This part is the rear end of a small glass syringe's plunger. A collet in a hand-held holder grips it, and fingers move the plunger by it when the syringe is taken out for washing. Distances run forward from the shoulder inside the collet.

- Collet: four fingers with a 7.36 mm bore from 0 to 2.5 mm, which flares to 7.96 mm at 3 mm. The shoulder's inner diameter is 6.8 mm. The part is pushed in from the front and must seat on the shoulder.
- Plunger rod: 0.7 mm steel wire on the axis, cut square, with its rear end at 2.5 mm.
- The glass barrel ends at 14.8 mm with the plunger home and must not be touched.
- The rod pushes back with up to 3.9 N during dispensing and pulls with about 1 N during filling.
- Water, ethanol and acetone wet it, at 10 to 80 °C.
- Yearly need: 2,000.

The collet sets the head: 7.4 mm across, 0.04 mm more than the slack bore, so the fingers touch it before they are tightened. At 2.5 mm thick it fills the length of the grip.

The shoulder that takes the push is only 0.28 mm wide. The head's rear edge is therefore left square; a 0.2 mm chamfer there would take most of the seat. The front edge has one.

The rod enters a stem 4 mm long and 1.8 mm thick, whose 0.525 mm wall is crimped onto it. The hole is 0.75 mm, because one of 0.7 mm like the rod would leave no play to slide the rod in. The crimp closes the gap. The crimp only has to hold the 1 N pull. The hole stops at the head's front face, so the push goes from the rod's end into solid steel: 3.9 N on 0.385 mm² is 10 MPa. The stem ends 8.3 mm short of the barrel.

303 stainless turns cleanly and stands the solvents. Stem and hole are cut from the bar together, which keeps the rod central; then the back is faced and the part tumbled.

The part in FreeCAD (millimetres):

```python
"""Plunger button. z = 0 is the head's front face, 2.5 mm forward of the collet's shoulder; z runs to the rear."""

import FreeCAD as App
import Part
from FreeCAD import Vector

HOLE_D = 0.75  # 0.05 mm of play for the 0.7 mm rod, which the crimp closes
BUTTON_D, BUTTON_T, STEM_D, STEM_L = 7.4, 2.5, 1.8, 4
# half section as (r, z)
section = [(HOLE_D / 2, -STEM_L), (STEM_D / 2, -STEM_L), (STEM_D / 2, 0), (BUTTON_D / 2 - 0.2, 0), (BUTTON_D / 2, 0.2), (BUTTON_D / 2, BUTTON_T),
           (0, BUTTON_T), (0, 0), (HOLE_D / 2, 0)]

profile = Part.makePolygon([Vector(r, 0, z) for r, z in section + section[:1]])
result = Part.Face(profile).revolve(Vector(0, 0, 0), Vector(0, 0, 1), 360)
Part.show(result)
```
